- Where a robot's cables and hoses leave the lower arm for the elbow, a clamp must hold them. This part carries that clamp.
- Datum: shoulder axis, x along the arm, y across it, z = 0 on the arm's milled pads.
- Only two pads are available, each about 25 mm across, at (965, -75) and (965, 50), with M8 threads.
- Clamp middle at (1105, 15), with M5 screws at (1099.6, 58.7) and (1110.4, -28.7).
- The elbow hub is an open dish of 146 mm radius about (1180, 0), full of screw heads. Its rim lies 2 mm below the pads and must not be touched.
- Load: 100 N at the clamp in any direction, up to 102 mm above the plate.
- Dusty hall with weld spatter; 400 pieces a year.

There is no metal to screw to under the clamp, since it stands over the open hub. The plate therefore has to be a cantilever, 140 mm from the pads to the clamp.

I cut it from 5 mm S235 by laser. It runs from x = 946 to 1128 and is about 160 mm wide at the pads. A 100 N pull at 102 mm height, slanted the worst way, has a lever of √(140² + 102²) = 173 mm. That gives 17.3 N m at the pads. It cannot spread over the full width there, since the plate is held only on two pads 25 mm across. The pad at y = 50 lies nearer the clamp and takes 90/125 of it, or 12.5 N m. In the 16 mm of that pad's width left beside the hole, this makes 187 MPa, below the 235 MPa at which S235 yields. The free end would move about 0.5 mm if the full width bent, and 1.6 mm if only two strips as wide as the pads did. The rim 2 mm below lies nearer the pads, where the plate moves less, so the plate stays off it.

Two 9 mm holes take the M8 screws. The clamp's M5 threads are cut in the plate, with six turns each, because nuts underneath would hang into the hub. The price is that the plate covers some hub screws and must come off to reach them.

CAD program (FreeCAD, mm):

```python
"""Upper clamp plate."""

import math
import FreeCAD as App
import Part
from FreeCAD import Vector


def polar(radius, angle):
    return radius * math.cos(math.radians(angle)), radius * math.sin(math.radians(angle))


def ring(circle, count, first=0):
    return tuple(polar(circle / 2, first + k * 360 / count) for k in range(count))


def grid(dx, dy, x=0, y=0):
    return tuple(dict.fromkeys((x + a * dx / 2, y + b * dy / 2) for a in (-1, 1) for b in (-1, 1)))


HIGH_PADS = ((965, -75), (965, 50))
HIGH_CLAMP, CLAMP_SLANT = (1105, 15), 7
CLAMP_M = 5
CLAMP_HOLES = grid(0, 88)


def shifted(points, dx, dy):
    return tuple((x + dx, y + dy) for x, y in points)


SLANTED_HOLES = ring(2 * CLAMP_HOLES[1][1], 2, 90 + CLAMP_SLANT)

t = 5
corners = ((946, -94), (1128, -66), (1128, 72), (946, 68))
corner_radius = 8
holes = ((9, HIGH_PADS),)
threads = ((CLAMP_M, shifted(SLANTED_HOLES, *HIGH_CLAMP)),)

points = [Vector(x, y, 0) for x, y in corners]
plate = Part.Face(Part.makePolygon(points + points[:1])).extrude(Vector(0, 0, t))
plate = plate.makeFillet(corner_radius, [e for e in plate.Edges if e.BoundBox.ZLength > t / 2])

for d, places in holes + threads:
    for x, y in places:
        plate = plate.cut(Part.makeCylinder(d / 2, t + 2, Vector(x, y, -1)))

result = plate
Part.show(result)
```
